- Closes the underside of a hollow plate that carries a washing robot's jet head, and keeps cables and a motor's end out of the way.
- Datum: neck axis at the plate's lower edge.
- The hollow measures 119 × 101 mm with 12.5 mm corners.
- A central boss ends 1.5 mm above the lower edge. It has three M3 threads on a 26 mm circle, the first at 60° from the long axis.
- An 18 mm neck passes through the middle.
- The motor ends 6 mm above the lower edge.
- Four M3 cap screws at ±39.5 and ±40.5 mm hold outer covers; they must come out with this part in place.
- Water runs in from above and must not collect.
- No load but spray and shaking. 60 a year.

With no load to carry and 1.5 mm of depth under the boss, a flat 1.5 mm sheet fills the space and ends flush with the plate's edge. It also stays 4.5 mm clear of the motor. Aluminium 5052 stands the wet, and one laser cut makes the whole part with no bends.

The outline is 118 × 100 mm, half a millimetre smaller than the hollow on every side. That gap is the drain: water leaves all round, whichever way the robot stands on a wall. The centre hole is 19 mm, so it clears the neck.

Three 3.4 mm holes fix it to the boss. Four more, 6.5 mm across, let the 5.5 mm heads of the cover screws pass, so a cover comes off without touching the tray.

CAD program (FreeCAD, mm):

```python
"""Head tray."""

import math
import FreeCAD as App
import Part
from FreeCAD import Vector

CLEARANCE = {2.5: 2.9, 3: 3.4, 4: 4.5, 5: 5.5, 6: 6.4}
CAP_HEAD = {3: (5.5, 2.5), 4: (7, 3), 5: (8.5, 4)}  # ISO 4762: head, key
NECK_D = 18
COVER_SCREW_X, COVER_SCREW_Z = 39.5, 40.5
PLATE_L = 126
PLATE_W = 108
PLATE_CORNER = 16
PLATE_WALL = 3
TRAY_T = 1.5
TRAY_CIRCLE = 26


def polar(radius, degrees):
    return radius * math.cos(math.radians(degrees)), radius * math.sin(math.radians(degrees))


def circle_of(diameter, count, start=0, centre=(0, 0)):
    return [(centre[0] + x, centre[1] + y) for x, y in (polar(diameter / 2, start + 360 * k / count) for k in range(count))]


PLATE_COVER_SCREWS = [(a * COVER_SCREW_X, b * COVER_SCREW_Z) for b in (-1, 1) for a in (-1, 1)]
TRAY_SCREWS = circle_of(TRAY_CIRCLE, 3, 60)


def rounded_plate(thickness, inset=0):
    length, width = PLATE_L - 2 * inset, PLATE_W - 2 * inset
    box = Part.makeBox(length, width, thickness, Vector(-length / 2, -width / 2, 0))
    corners = [e for e in box.Edges if e.BoundBox.ZLength > thickness / 2]
    return box.makeFillet(PLATE_CORNER - inset, corners)


def hole(radius, x=0, y=0):
    return Part.makeCylinder(radius, TRAY_T + 2, Vector(x, y, -1))


tray = rounded_plate(TRAY_T, PLATE_WALL + 1)  # the gap round it drains the head
holes = [hole(NECK_D / 2 + 0.5)]
holes += [hole(CLEARANCE[3] / 2, x, y) for x, y in TRAY_SCREWS]
# so that a cover comes off with the head in place
holes += [hole(CAP_HEAD[3][0] / 2 + 0.5, x, y) for x, y in PLATE_COVER_SCREWS]

result = tray.cut(holes)
Part.show(result)
```
